This shaft takes the drive of a robot's last axis from a belt pulley to a long tube. It is the innermost of three nested shafts.

Along it, from the rear face of the rear bearing:
- 0 to 10 mm: ball bearing, 12 mm bore
- 12 to 26 mm: pulley, 12 mm bore, with a keyway for a 4 × 4 × 10 key
- 28 to 36 mm: second ball bearing, 12 mm bore
- 139 to 150 mm: needle bearing without an inner ring, for a 12 mm shaft
- from 164 mm: the tube's mouth, with an internal spline of module 0.5 and 21 teeth, open for 22 mm

Between the second ball bearing and the needles a hollow shaft with a 14.2 mm bore turns round it. Ball bearings and pulley go on from the rear; the needles pass over the front. Peak torque is 5.5 Nm, reversing, at 2,750 rpm. 1,000 a year.

The needles roll directly on this shaft, so its surface must be as hard as a bearing ring. That settles the steel: 16MnCr5, case-hardened on the needles' track and on the spline, then ground.

One diameter, 12.01 mm, runs from the rear end to 137 mm. It gives the ball bearings a light press fit and leaves 1.1 mm inside the hollow shaft. Under the needles it would be too thick: pressed in, they can close to 12.016 mm, which would leave only 0.006 mm to run in. So the track from 137 mm to the neck is ground to 12 h5, 11.992 to 12.000 mm, which leaves at least 0.016 mm. A keyseat 2.5 mm deep, centred at 19 mm, lies under the pulley.

The front 22 mm carry the spline. Its tips are 11.5 mm across, so the needle bearing slides over them unharmed, and a 2 mm taper leads into the tube. Behind the teeth a neck of 9 mm, 12 mm long, gives the hob room to run out. It is the weakest place, with 16 × 5,500 / (π × 9³) = 38 MPa. A square edge between neck and track, at 152 mm, could score the needles as they come on. So it has a 0.5 mm chamfer, which ends clear of the needles.

The shaft is 186 mm long and turned from bar at both ends.

CAD program (CadQuery, mm):

```python
"""A6 pulley shaft."""

import math
import cadquery as cq

PRESS, BEARING_FIT = 0.02, 0.01  # a bearing ring that turns under its load is pressed or bonded; a standing outer ring slides
KEY_W, KEY_H, KEY_LENGTH, KEY_SUNK = 4, 4, 10, 2.5
SHIM_T = 2
BACKLASH = 0.04  # of a mesh, in modules; each gear gives half
BEARING_W = 10  # 6201
NEEDLES = (12, 16, 10)
PULLEY_W = 14
PULLEY_FRONT = -110
MODULE, TEETH, SPLINE_LENGTH, SPLINE_REAR = 0.5, 21, 22, 50  # rear: the stub's tip, ahead of A3
SPLINE_NECK = 12
TRACK_L, TRACK_LEAD = 15, 0.5  # the needles' track behind the neck, and the chamfer that they come on over
MITRE_BORE = 12


def polar(radius, angle):
    return radius * math.cos(math.radians(angle)), radius * math.sin(math.radians(angle))


def flank(module, teeth):
    """(radius, half angle of the tooth) from root to tip of a 20 degree involute."""
    pitch = module * teeth / 2
    base = pitch * math.cos(math.radians(20))

    def roll(r):
        a = math.acos(min(base / r, 1))
        return math.tan(a) - a

    half = (math.pi - BACKLASH) * module / (4 * pitch) + roll(pitch)
    radii = [pitch + module * h for h in (-1.25, -0.65, 0.4, 1)]
    return [(r, half - roll(r)) for r in radii]


def gear(module, teeth, z, length):
    side = flank(module, teeth)
    line = cq.Workplane("XY", origin=(0, 0, z))
    for k in range(teeth):
        a = 360 / teeth * k
        up, down = ([polar(r, a + s * math.degrees(h)) for r, h in side] for s in (-1, 1))
        line = line.lineTo(*up[0]) if k else line.moveTo(*up[0])
        line = (
            line.lineTo(*up[1])
            .threePointArc(up[2], up[3])
            .lineTo(*down[3])
            .threePointArc(down[2], down[1])
            .lineTo(*down[0])
        )
    return line.close().extrude(length)


TAIL_X = PULLEY_FRONT - PULLEY_W - SHIM_T - BEARING_W

length = SPLINE_REAR - TAIL_X
start = length - SPLINE_LENGTH
neck_z = start - SPLINE_NECK

# Radii of the neck that the hob runs out in, and of the tips
pitch = MODULE * TEETH / 2
neck, crest = round(pitch - 1.25 * MODULE - 0.1, 1), pitch + MODULE

# The needles roll on the shaft itself: their track is ground to 12 h5, and drawn at the upper limit.
r, track = (MITRE_BORE + BEARING_FIT) / 2, NEEDLES[0] / 2
shaft = (
    cq.Workplane("XZ")
    .polyline([
        (0, 0), (r - 0.5, 0), (r, 0.5),
        (r, neck_z - TRACK_L), (track, neck_z - TRACK_L), (track, neck_z - TRACK_LEAD),
        (track - TRACK_LEAD, neck_z), (neck, neck_z), (neck, start), (0, start),
    ])
    .close()
    .revolve(360, (0, 0, 0), (0, 1, 0))
)

# Keyseat: its round ends lie beyond the key
key_z = PULLEY_FRONT - PULLEY_W / 2 - TAIL_X
key_plane = cq.Plane(origin=(MITRE_BORE / 2 - KEY_SUNK, 0, key_z), xDir=(0, 0, 1), normal=(1, 0, 0))
keyseat = (
    cq.Workplane(key_plane)
    .slot2D(KEY_LENGTH + KEY_W - PRESS, KEY_W - PRESS)
    .extrude(KEY_H + 1)
)
shaft = shaft.cut(keyseat)

# Splined end, with a lead-in cone over its last 2 mm
lead_in = (
    cq.Workplane("XZ")
    .polyline([
        (0, start), (neck + (crest - neck) / 2 * SPLINE_LENGTH, start),
        (neck, length), (0, length),
    ])
    .close()
    .revolve(360, (0, 0, 0), (0, 1, 0))
)
spline = gear(MODULE, TEETH, start, SPLINE_LENGTH).intersect(lead_in)

result = shaft.union(spline)
```
